A remote-controlled snow plough has its electrics on a tray, with a cooling fan in each side of the hood. We need a guard between fan and tray that sends wet spray down into the chain bay and keeps a loose 8 mm lead off the chains.

Measure from the tray's rear edge and top face. The tray's side flange is 340 mm long and hangs 32 mm down. M6 bolts pass through it 25 and 315 mm from the rear edge, 20 mm below the top, into nuts behind. The fan is 92 mm square, centred 55 mm forward and 37 mm up, about 90 mm outboard of the flange. The lead lies up to 98 mm above the tray. The deck is at 119 mm, and fan leads need the top 10 mm below it.

Expect salt and slush, but no load beyond shaking. We build 600 a year.

The job is a splash wall, so a flat plate is enough. I cut it from 2 mm 5052 aluminium, which stands salt without paint, and the laser needs no tooling at 600 a year.

It is 345 mm long and 138 mm high. The lower edge ends level with the flange, 32 mm below the tray's top, so water leaves on the chain side. The upper edge stands 106 mm above the tray. That is 23 mm over the top of the fan and 8 mm over the loose lead, and it leaves 13 mm under the deck for the fan leads. At the rear it runs 5 mm past the tray.

Two 6.6 mm holes match the flange, so the tray's own bolts clamp the plate and it needs no fasteners of its own. The corners are rounded to 10 mm, which spares hands and leads.

The part in CadQuery (millimetres):

```python
"""Baffle. Stands between fan and tray: spray runs down it into the chain bay, and the hood's lead stays off the chain.

Drawn flat, x forward and y up, from the robot's origin: the tray's rear edge lies at x = -465, its top face at y = 320.
"""

import cadquery as cq

CLEAR = {3: 3.4, 4: 4.5, 5: 5.5, 6: 6.6, 8: 9, 10: 11}  # clearance holes, ISO 273
TRAY_T, TRAY_X, TRAY_Z, TRAY_FLANGE = 2, (-465, -125), 320, 32
TRAY_SCREWS = [(-440, 300), (-150, 300)]
BAFFLE_X, BAFFLE_Z = (TRAY_X[0] - 5, TRAY_X[1]), (TRAY_Z - TRAY_FLANGE, 426)

baffle = (
    cq.Workplane("XY")
    .center(sum(BAFFLE_X) / 2, sum(BAFFLE_Z) / 2)
    .rect(BAFFLE_X[1] - BAFFLE_X[0], BAFFLE_Z[1] - BAFFLE_Z[0])
    .extrude(TRAY_T)
    .edges("|Z")
    .fillet(10)
)
screw_holes = cq.Workplane("XY").pushPoints(TRAY_SCREWS).circle(CLEAR[6] / 2).extrude(TRAY_T)

result = baffle.cut(screw_holes)
```
